- The front left leg of a walking toy tarantula: arched, hairy, rigid enough to carry, harmless to a child.
- Datum: centre of the hip ball. y runs outward along the hip lever, x forward, z up; mm.
- It goes onto the lever's square peg, 5.4 wide at y 3.7 and 4.4 at y 10. A barb under the peg, 2.8 wide and 0.8 high, has its catch at y 6.4.
- The toe's middle belongs at (72, 18, −12.5).
- The hip swings and lifts 4.8 degrees each way and rolls 4.3. The next leg's root is 12 behind.
- Loads: a share of 1.1 N when walking, 10 N upward at the toe, 70 N pulling along y. It must not come off by hand or go on upside down.
- 100,000 a year, for dry floors.

This leg reaches four times as far forward as sideways, so a push at the toe mainly twists the hip. A semi-rigid TPU of 72 Shore D bends aside under a knock yet still carries the toy.

The root is a socket, 0.06 mm tighter than the peg, with a window below for the barb. The square peg takes the twist. The barb finds its window only one way up, so no glue or fixture is needed. A 70 N pull bears on 2.8 × 0.8 mm, or 31 MPa, which has to be tested.

From the root, 8.6 mm thick, the leg arches up over a knee and down to a rounded toe. Its sections stand upright across its plan, so nothing overhangs in the mould. A groove from below cores it out and leaves side walls of about 1.5 to 2 mm at mid-height between the joints, and about 1 to 1.5 mm in the creases at the joints, thinnest toward the toe. It stops short of the socket, which stays closed at its end. The limb narrows at its joints, and hair covers only the back.

The model, in FreeCAD:

```python
"""Left leg 1."""

import math
import FreeCAD as App
import Part
from FreeCAD import Vector

DRAFT = 0.6  # ribs, bosses and pockets
HIP_Z = 18.5  # the plane of hips and cranks, and the seam of the thorax
HIP_Y, HIP_PITCH, FRONT_HIP_X = 16, 12, 20
HIPS_X = [FRONT_HIP_X - k * HIP_PITCH for k in range(4)]
LEG_ROOT, COXA_END, COXA_R = 3.7, 11, 4.3  # along the hip lever from its ball
LEGS = (
    ((25.5, 32, 24, 4.5), (39, 40, 39, 4.8), (56, 46, 34.5, 4.7), (69, 44.5, 21.5, 4.2), (82, 42, 11, 3.9), (90.5, 40, 8.7, 4)),
    ((11.5, 32, 22.5, 4.5), (17.5, 42, 39.5, 4.8), (28, 54, 43, 4.4), (35.5, 66.5, 26.5, 4.3), (40.5, 75, 12, 3.8), (43.5, 79.5, 3.7, 3.7)),
    ((-6.5, 32.5, 23, 4.5), (-15, 47, 42.5, 4.7), (-30, 56.5, 35.5, 4.6), (-42, 66.5, 23, 4.2), (-51, 72, 12.5, 3.8), (-56.5, 75, 8.4, 3.6)),
    ((-22, 32, 23, 4.5), (-38, 35.5, 47, 4.9), (-58.5, 40, 40.5, 5), (-74, 43.5, 23.5, 4.5), (-86.5, 47, 8, 4), (-96.5, 50, 3.8, 3.8)),
)
JOINT_WAIST, JOINT_CREASE = (0.15, 3.5), (0.11, 1.3)  # at each joint a limb narrows by this share, over this length
LIMB_SECTIONS = 96
HAIR_HIGH, HAIR_LONG, HAIR_RIDGES = 0.5, 6.5, 7
LIMB_CORE = (0.61, 0.67)  # groove under each limb, as a share of its half width and half height, at the root and at the toe
PLAY = 0.15
CRANK_PIN_Y = 6.4
THROWS, GUIDE_SKEWS, CRANK_TURN = (0.8, 1.1, 1.1, 0.8), (42, 0, 0, -35), 20
LEVER_ARM = HIP_Y - CRANK_PIN_Y
PEG, PEG_CORNERS, PEG_LONG, PEG_LEAD = (5.4, 4.4), (1.5, 0.8), 6.3, 0.6  # side and corner radius at root and tip
PEG_BARB, PEG_BARB_Y = (2.8, 0.8), (6.4, 8.1)  # width and height; from its catch to the foot of its ramp
SOCKET_GRIP, SOCKET_POCKET = 0.06, 0.25
LEG_GROOVE = PEG_LONG + 2.4


def tan(degrees):
    return math.tan(math.radians(degrees))


def polar(r, degrees):
    return r * math.cos(math.radians(degrees)), r * math.sin(math.radians(degrees))


def block(xs, ys, zs, draft=DRAFT):
    """A drafted block. It has its full size at the first z and narrows toward the second."""
    def outline(z, inset):
        (x0, x1), (y0, y1) = sorted(xs), sorted(ys)
        corners = [Vector(x0 + inset, y0 + inset, z), Vector(x1 - inset, y0 + inset, z), Vector(x1 - inset, y1 - inset, z), Vector(x0 + inset, y1 - inset, z)]
        return Part.makePolygon(corners + corners[:1])
    return Part.makeLoft([outline(zs[0], 0), outline(zs[1], abs(zs[1] - zs[0]) * tan(draft))], True, True)


def about(middle, half):
    return middle - half, middle + half


def bisect(values, x):
    """How many of the rising values lie at or below x."""
    return sum(1 for v in values if v <= x)


def lengths(points):
    """The length of a polyline of tuples up to each of its points."""
    run = [0]
    for a, b in zip(points, points[1:]):
        run.append(run[-1] + math.dist(a, b))
    return run


def through(points):
    """A smooth function through (x, value) points that never overshoots them."""
    xs, vs = zip(*points)
    rates = [(vs[k + 1] - vs[k]) / (xs[k + 1] - xs[k]) for k in range(len(xs) - 1)]
    slopes = [rates[0], *(2 * p * q / (p + q) if p * q > 0 else 0 for p, q in zip(rates, rates[1:])), rates[-1]]

    def value(x):
        k = min(max(bisect(xs, x) - 1, 0), len(rates) - 1)
        h = xs[k + 1] - xs[k]
        t = min(max((x - xs[k]) / h, 0), 1)
        return (1 + 2 * t) * (1 - t) ** 2 * vs[k] + t * (1 - t) ** 2 * h * slopes[k] + t * t * (3 - 2 * t) * vs[k + 1] + t * t * (t - 1) * h * slopes[k + 1]
    return value


def evenly(points, count):
    """count + 1 points at even steps along a polyline of tuples."""
    run = lengths(points)
    out = []
    for k in range(count + 1):
        s = run[-1] * k / count
        i = min(bisect(run, s) - 1, len(points) - 2)
        t = (s - run[i]) / (run[i + 1] - run[i])
        out.append(tuple(a + (b - a) * t for a, b in zip(points[i], points[i + 1])))
    return out


def clamped_spline(points, first, last, knots):
    """A cubic spline that passes the points at the knots, with its derivatives given at both ends."""
    steps = [b - a for a, b in zip(knots, knots[1:])]
    chords = [(b - a) * (1 / h) for a, b, h in zip(points, points[1:], steps)]
    slopes = [first, *chords[1:], last]
    inner = range(1, len(points) - 1)
    for _ in range(50):  # each pass at least halves what is left of the error
        for k in inner:
            g, h = steps[k - 1], steps[k]
            slopes[k] = ((chords[k - 1] * h + chords[k] * g) * 3 - slopes[k - 1] * h - slopes[k + 1] * g) * (0.5 / (g + h))
    poles = [points[0], points[0] + first * (steps[0] / 3)]
    for k in inner:
        bend = chords[k] - (slopes[k] + slopes[k + 1]) * (1 / 3)
        poles.append(points[k] + slopes[k] * (steps[k] / 3) - bend * steps[k - 1])
    poles += [points[-1] - last * (steps[-1] / 3), points[-1]]
    curve = Part.BSplineCurve()
    curve.buildFromPolesMultsKnots(poles, [4] + [1] * len(inner) + [4], knots, False, 3)
    return curve.toShape()


def tuft(k, along, long):
    """0 to 1: every second point of a section rises and falls along the surface, out of step with its neighbours."""
    return k % 2 * (0.5 + 0.5 * math.sin(2 * math.pi * along / long + 1.2 * k * k))


def crank_turn(pair):
    return CRANK_TURN + 180 * (pair % 2)


def slot_way(pair):
    out, ahead = polar(1, GUIDE_SKEWS[pair])
    return Vector(ahead, out, 0)


def hip_place(pair):
    """A left hip lever and its leg: the origin is the ball, +Y runs outward along the lever, and Z along its guide pins."""
    ahead, down = polar(THROWS[pair], crank_turn(pair))
    out = Vector(-ahead, LEVER_ARM, down)
    up = slot_way(pair).cross(Vector(0, 0, 1)).cross(out)
    return App.Placement(Vector(HIPS_X[pair], HIP_Y, HIP_Z), App.Rotation(out.cross(up), out, up, "ZXY"))


def limb_line(joints):
    """Close points along the middle of a limb, bends rounded: x, y, z, radius, and the distance from the nearest joint."""
    points, corners = [Vector(*joints[0][:3])], [Vector(*j[:3]) for j in joints]
    for a, b, c in zip(corners, corners[1:], corners[2:]):
        p = b + (a - b).normalize() * min(5, 0.9 * (b - points[-1]).Length)
        q = b + (c - b).normalize() * min(6, 0.55 * (c - b).Length)
        points += [p * (1 - t) ** 2 + b * (2 * t * (1 - t)) + q * (t * t) for t in (k / 16 for k in range(17))]
    line = evenly([(p.x, p.y, p.z) for p in (*points, corners[-1])], 500)
    step = math.dist(line[0], line[1])
    at = [min(range(len(line)), key=lambda k: math.dist(line[k], j[:3])) for j in joints]
    radius = through([(at[0], joints[0][3]), (at[1], joints[1][3]), *(((a + b) / 2, j[3]) for a, b, j in zip(at[1:], at[2:], joints[2:]))])
    aways = [min(abs(k - j) for j in at[2:-1]) * step for k in range(len(line))]
    return [(*p, radius(k) * narrowed(away, JOINT_WAIST), away) for k, (p, away) in enumerate(zip(line, aways))]


def narrowed(away, how):
    return 1 - how[0] * math.exp(-(away / how[1]) ** 2)


def limb_sections(joints):
    """Upright sections across a limb's plan, so that nothing overhangs: middle, direction across, half width, half height, length so far."""
    line = limb_line(joints)
    run = lengths([p[:2] for p in line])

    def outline(s):
        balls = [(p[2], math.sqrt(p[3] ** 2 - (s - u) ** 2)) for p, u in zip(line, run) if abs(s - u) < p[3]]
        return s, min(z - r for z, r in balls), max(z + r for z, r in balls), max(r for _, r in balls)
    fine = [outline(s)[:2] for s in ((run[-1] + 0.985 * line[-1][3]) * k / 400 for k in range(401))]
    out = []
    for s, _ in evenly(fine, LIMB_SECTIONS):
        _, bottom, top, half = outline(s)
        k = min(bisect(run, s) - 1, len(line) - 2)
        way = Vector(line[k + 1][0] - line[k][0], line[k + 1][1] - line[k][1], 0).normalize()
        middle, crease = Vector(line[k][0], line[k][1], (top + bottom) / 2) + way * (s - run[k]), narrowed(line[k][4], JOINT_CREASE)
        out.append((middle, Vector(way.y, -way.x, 0), half * crease, (top - bottom) / 2 * crease, out[-1][4] + (middle - out[-1][0]).Length if out else 0))
    return out


def limb(sections):
    """The outside of a limb: a hairy back and a smooth underside."""
    wires, steps = [], 2 * HAIR_RIDGES
    back, underside = [-22.5, *(180 * k / steps for k in range(steps + 1)), 202.5], [202.5 + 22.5 * k for k in range(7)]
    for middle, across, half, high, along in sections:
        hairy = min(max((along - 3) / 4, 0), 1, max((sections[-1][4] - along - 10) / 3, 0))  # root and toe are smooth
        edges = []
        for turns in (back, underside):
            points, ways = [], []
            for k, (c, s) in enumerate((polar(1, turn) for turn in turns), 3):
                hair = HAIR_HIGH * hairy * high / half * (tuft(k, along, HAIR_LONG) - 0.3) * min(2 * s, 1) if s > 0 else 0
                points.append(middle + across * (half * c) + Vector(0, 0, high * s + hair))
                ways.append(across * (-half * s) + Vector(0, 0, high * c))
            edges.append(clamped_spline(points, ways[0], ways[-1], [math.radians(t) for t in turns]))
        wires.append(Part.Wire(edges))
    return Part.makeLoft(wires, True, False, False, 8)


def groove_sections(sections, start, toe):
    """The numbers of the sections that a limb's groove runs through, from a length start to the middle of the toe."""
    first, *between, last = (k for k, section in enumerate(sections) if start < section[4] < sections[-1][4] - 0.8 * toe)
    return [first, *between[2:-1:3], last]


def core_share(sections, along):
    return LIMB_CORE[0] + (LIMB_CORE[1] - LIMB_CORE[0]) * along / sections[-1][4]


def limb_groove(sections, start, toe):
    """The groove that cores a limb out from below."""
    wires, ks = [], groove_sections(sections, start, toe)
    for k in ks:
        middle, across, half, high, along = sections[k]
        share = core_share(sections, along)
        up = Vector(0, 0, 1) + Vector(-across.y, across.x, 0) * (tan(DRAFT) * ((k == ks[0]) - (k == ks[-1])))  # the ends lean in
        arch = [(u * share * half, v * high) for u, v in ((1.1, -1.3), (1.03, -0.6), (0.92, 0.05), (0.6, 0.8 * share))]
        points = [middle + across * u + up * v for u, v in (*arch, (0, share * high), *((-u, v) for u, v in arch[::-1]))]
        curve = Part.BSplineCurve()
        curve.interpolate(Points=points, Parameters=[0.0, 1.4, 2.8, 3.8, 4.5, 5.2, 6.2, 7.6, 9.0])
        wires.append(Part.Wire([curve.toShape(), Part.makeLine(points[-1], points[0])]))
    return Part.makeLoft(wires, True, True)


def limb_joints(place, start, rows):
    """A left limb's rows, seen from its root."""
    seen = place.inverse()
    local = [(seen.multVec(Vector(*r[:3])), r[3]) for r in rows]
    return (*start, *((p.x, p.y, p.z, r) for p, r in local))


def leg_joints(pair):
    return limb_joints(hip_place(pair), ((0, LEG_ROOT, 0, COXA_R), (0, COXA_END, 0, COXA_R + 0.1)), LEGS[pair])


def peg_half(y):
    return (PEG[0] + (PEG[1] - PEG[0]) * (y - LEG_ROOT) / PEG_LONG) / 2


def rounded_square(y, h, r):
    arcs = []
    for turn in (0, 90, 180, 270):
        x, z = polar((h - r) * math.sqrt(2), turn + 45)
        arcs.append([Vector(x + u, y, z + v) for u, v in (polar(r, turn + t) for t in (0, 45, 90))])
    edges = []
    for arc, following in zip(arcs, arcs[1:] + arcs[:1]):
        edges += [Part.Arc(*arc).toShape(), Part.makeLine(arc[2], following[0])]
    return Part.Wire(edges)


def peg(play=0, back=0, beyond=0):
    """The square, tapered peg of a hip lever, along +Y, with a lead-in at its tip."""
    def square(y, less=0):
        return rounded_square(y, peg_half(y) + play / 2 - less, PEG_CORNERS[0] + (PEG_CORNERS[1] - PEG_CORNERS[0]) * min((y - LEG_ROOT) / PEG_LONG, 1))
    end = LEG_ROOT + PEG_LONG + beyond
    return Part.makeLoft([square(LEG_ROOT - back), square(end - PEG_LEAD), square(end, PEG_LEAD * 0.7)], True, True)


def barb_window():
    """Under a leg's root, for the barb of its peg."""
    return block(about(0, PEG_BARB[0] / 2 + PLAY), (PEG_BARB_Y[0] - 0.02, PEG_BARB_Y[1] + PLAY), (-1, -2 * COXA_R), draft=-DRAFT)


def left_leg(pair):
    joints = leg_joints(pair)
    sections = limb_sections(joints)
    leg = limb(sections)
    leg = leg.cut(limb_groove(sections, LEG_GROOVE, joints[-1][3]))
    return leg.cut(peg(-SOCKET_GRIP, 1, SOCKET_POCKET)).cut(barb_window())  # socket


result = left_leg(0)
Part.show(result)
```
